Our DC motor gets only two supply wires, and both go to the armature. Its field must therefore come from two identical pieces inside the frame tube, opposite each other. Please design that piece.

The armature core is 82.5 mm across and 95 mm long, and needs 0.75 mm of air round it. The steel tube is bored to 111 mm as a seat. The seat ends in a step 56 mm from the core's middle, on the drive side; the other end is open. 

Two 6 mm tie rods run the length of the motor at 47 mm radius, each midway between the two pieces.

Each pole must send 3.4 mWb through the core when warm. The armature has 828 conductors in two parallel paths. The controller lets up to 7.5 A through, in either direction, and that must not weaken the field for good. We build 3,000 motors a year, so 6,000 pieces.

A field without a supply means permanent magnets. Ferrite suits a mid-priced motor and gives about 0.39 T.

The arc runs from 42 to 55.4 mm radius. That leaves 0.75 mm to the core and 0.1 mm for glue, and uses all the thickness there is, 13.4 mm. The thickness also protects the magnet: at 7.5 A half a pole faces 828 x 3.75 A x 65/360 = 560 A, or 42 kA/m across 13.4 mm, which is modest for ferrite.

Each arc spans 130°. The 50° gaps leave about 17 mm between tie rod and magnet on each side.

Over the core's own length, 3.4 mWb would need 3.4 mWb / (95 x 95 mm) = 0.38 T, almost all the material has. So the magnet is 112 mm long and gathers flux from 8.5 mm beyond each end of the core.

It is pressed across its thickness and fired. Both arcs are then ground, because they set the air gap and the glue line. One section throughout keeps pressing simple.

The part in OpenSCAD (millimetres):

```openscad
// Magnet.

$fn = 192;

CORE_D = 82.5;
AIR_GAP = 0.75;
MAGNET_L = 112;
MAGNET_ARC = 130;
MAGNET_SEAT = 111;
GLUE = 0.1;
MAGNET_IN = CORE_D / 2 + AIR_GAP;
MAGNET_OUT = MAGNET_SEAT / 2 - GLUE;
stock = 0;

module magnet() {
    rotate([0, 0, -MAGNET_ARC / 2])
        rotate_extrude(angle = MAGNET_ARC)
            translate([MAGNET_IN - stock, 0])
                square([MAGNET_OUT - MAGNET_IN + 2 * stock, MAGNET_L]);
}

magnet();
```
